The fan of a garden blower vacuum sucks in leaves, breaks them and throws them into a scroll. It must also draw clean cooling air through the motor behind it, against the scroll's pressure. Distances run along the shaft from the rear face of the drive nut's hexagon.

- Drive: a steel nut for an 8 mm shaft, 14 mm across flats and 10 mm long, with a 12 mm neck reaching 6 mm back. A sleeve 18 mm across butts on the neck.
- A cap seats on the fan 24 mm ahead. Its 13 mm plug reaches back to 13.5 mm.
- Casing: front wall about 36 mm ahead; rear wall 13 mm behind at the rim, 14 near the shaft; nearest point of the scroll 73 mm from the axis.
- Leaves enter by a 76 mm hole in front, cooling air by a 48 mm hole behind.
- 15,000 rpm, at most 2,800 W.
- The maker has no balancing machine.
- 150,000 a year.

I mould the fan in 30% glass-filled nylon directly over the nut. At the 69 mm rim, 15,000 rpm is 108 m/s, and ρu² gives 16 MPa for a bare ring. The front vanes bear more: they sweep back, so the spin also bends them sideways. Some 53 mm from the axis it presses on a vane with about 0.15 N/mm². Over 27 mm of height that makes 0.15 × 27² / 2 = 55 N·mm per millimetre of length, and on the 3.1 mm foot 6 × 55 / 3.1² = 34 MPa, about a third of what this nylon bears when moist. Sharp feet would more than double that stress, to some 70 MPa, and glass-filled nylon is sensitive to notches. So each foot has a 1 mm radius, about a third of the vane's thickness. It raises the stress only some 1.3 times, to 1.3 × 34 = 44 MPa, still under half of what the nylon bears. At most 1.8 N·m passes through the hexagon, about 4 MPa on its flats.

Eight open vanes, 3.2 mm thick and up to 29 mm high, stand on a 3 mm disc and a tall hub. With no front shroud, leaves have nothing to wedge behind, and the vanes draw straight out of the mould.

Sixteen vanes on the back pull the cooling air. They reach almost to the rim, while the front vanes stop at 64 mm, so they can outpush the scroll. They are 11.5 mm high and pass the rear wall by 1.6 to 2.5 mm, which is tight but in clean air.

The hub's cup takes the cap's plug. The plastic enters through its floor, on the axis, and fills all sides alike; the sprue is drilled out. The fan still needs balancing, which has to be done outside.

The model, in FreeCAD:

```python
"""Fan."""

import math
import FreeCAD as App
import Part
from FreeCAD import Vector

DRAFT = 0.75
LEAN = math.tan(math.radians(DRAFT))
SHAFT_D = 8
FAN_R = 69
DISC = 3
FAN_HUB = 24
HUB_R = 10.5
CUP_R = 7
HUB_FLOOR = 2.5
VANES, VANE, VANE_T, VANE_R, FAN_H = 8, [(8, 0), (38, 0, 70), (63, -12)], 3.2, 64, 32
FOOT = [(1.2, -0.05), (0.5, 0.13), (0.13, 0.5), (0, 1)]  # spread of a main vane at heights over the disc: a 1 mm radius, drawn in three flats
DISC_TILT = 1.15  # degrees by which the disc's front falls toward the rim
BACK_VANE_T, BACK_VANE_H, BACK_VANE_ROOTS = 2.4, 11.5, (8, 28)  # long and short in turn
NUT_AF, NUT_H, NUT_SHANK, NUT_NECK, SPRUE_HOLE = 14, 10, 12, 6, 8.4

ORIGIN, X, Y, Z = Vector(0, 0, 0), Vector(1, 0, 0), Vector(0, 1, 0), Vector(0, 0, 1)


def vane_outline(z, spread=0):
    """The outline of a main vane, parallel to the disc's front and at height z on the axis, drawn in by the draft and spread at the foot."""
    (x0, y0), (x1, y1, r), (x2, y2) = VANE
    inset = z * LEAN - spread
    half = VANE_T / 2 - inset
    turn = math.atan2(y1 - y2, x2 - x1)
    cx, cy = x1 - r * math.tan(turn / 2), y1 - r
    tip = Vector(x2 - inset * math.cos(turn), y2 + inset * math.sin(turn), 0)
    across = Vector(half * math.sin(turn), half * math.cos(turn), 0)

    def bend(angle, side):
        return Vector(cx + (r + side) * math.sin(angle), cy + (r + side) * math.cos(angle), 0)

    root_1, root_2 = Vector(x0 + inset, y0 - half, 0), Vector(x0 + inset, y0 + half, 0)
    curves = [
        Part.LineSegment(root_1, bend(0, -half)),
        Part.Arc(bend(0, -half), bend(turn / 2, -half), bend(turn, -half)),
        Part.LineSegment(bend(turn, -half), tip - across),
        Part.LineSegment(tip - across, tip + across),
        Part.LineSegment(tip + across, bend(turn, half)),
        Part.Arc(bend(turn, half), bend(turn / 2, half), bend(0, half)),
        Part.LineSegment(bend(0, half), root_2),
        Part.LineSegment(root_2, root_1),
    ]
    outline = Part.Wire([curve.toShape() for curve in curves])
    outline.Placement = App.Placement(Vector(0, 0, z), App.Rotation(Y, DISC_TILT))
    return outline


def back_vane(root):
    end, half, height = FAN_R + 3, BACK_VANE_T / 2, BACK_VANE_H + 1
    inset = height * LEAN
    wedge = Part.makeWedge(
        root, 0, -half, inset - half, root + inset,
        end, height, half, half - inset, end - inset,
    )
    return wedge.rotated(ORIGIN, X, -90)


def turned(points):
    """A round body from its half section, (radius, z)."""
    section = [Vector(r, 0, z) for r, z in points]
    return Part.Face(Part.makePolygon(section + section[:1])).revolve(ORIGIN, Z, 360)


def make_fan_nut():
    """Moulded into the fan. Its reamed neck centres it on the shaft, and the drive screws it tight against the sleeve."""
    neck = Part.makeCylinder(NUT_SHANK / 2, NUT_NECK, Vector(0, 0, -NUT_NECK))
    corner_r = NUT_AF / 2 / math.cos(math.pi / 6)
    corners = [
        Vector(corner_r * math.cos(k * math.pi / 3), corner_r * math.sin(k * math.pi / 3), 0)
        for k in range(6)
    ]
    head = Part.Face(Part.makePolygon(corners + corners[:1])).extrude(Vector(0, 0, NUT_H))
    hole = Part.makeCylinder(SHAFT_D / 2, NUT_NECK + NUT_H + 2, Vector(0, 0, -NUT_NECK - 1))
    return head.fuse(neck).cut(hole)


def fan_moulding():
    """The back vanes reach further out than the main ones, so they draw cooling air against any pressure that these build. They also keep the disc from dishing."""
    back, floor = 0.5 - NUT_NECK, NUT_H + HUB_FLOOR
    front = DISC + 0.75  # the disc's front, prolonged to the axis
    feet = [vane_outline(front + up, spread) for spread, up in FOOT]
    vane = Part.makeLoft([*feet, vane_outline(FAN_H + 3)], True, True)
    long_vane, short_vane = [back_vane(root) for root in BACK_VANE_ROOTS]
    short_vane = short_vane.rotated(ORIGIN, Z, 180 / VANES)

    # the vanes stand high on the hub, and clear the scroll's chamfers
    envelope = turned([
        (0, back + 0.3), (HUB_R, back + 0.3), (18, -BACK_VANE_H), (FAN_R - 2, -BACK_VANE_H),
        (FAN_R - 0.5, 2 - BACK_VANE_H), (FAN_R - 0.3, 0),
        *[(VANE_R + spread, DISC - 0.5 + up) for spread, up in FOOT], (VANE_R - 1, FAN_H - 9),
        (VANE_R - 14, FAN_H), (34, FAN_H), (HUB_R + 2, FAN_HUB), (0, FAN_HUB),
    ])
    envelope = envelope.rotated(ORIGIN, Z, 90 / VANES)  # keeps its seam between the vanes
    blades = [blade.common(envelope) for blade in (vane, long_vane, short_vane)]
    vanes = [blade.rotated(ORIGIN, Z, k * 360 / VANES) for k in range(VANES) for blade in blades]

    # disc, and hub with a cup for the cap
    disc = turned([
        (0, back), (HUB_R - 0.4, back), (HUB_R - 0.2, -1), (HUB_R + 0.8, 0), (FAN_R, 0),
        (FAN_R - 0.1, DISC - 0.6), (HUB_R + 2, DISC + 0.5), (HUB_R + 0.3, DISC + 2),
        (HUB_R - 0.2, FAN_HUB), (CUP_R, FAN_HUB), (CUP_R - 0.2, floor), (0, floor),
    ])
    return disc.multiFuse(vanes).removeSplitter()


shaft = Part.makeCylinder(SHAFT_D / 2 + 0.1, NUT_NECK + NUT_H, Vector(0, 0, -NUT_NECK))
sprue = Part.makeCylinder(SPRUE_HOLE / 2, FAN_HUB - NUT_H, Vector(0, 0, NUT_H))

result = fan_moulding().cut(make_fan_nut()).cut(shaft).cut(sprue).removeSplitter()
Part.show(result)
```
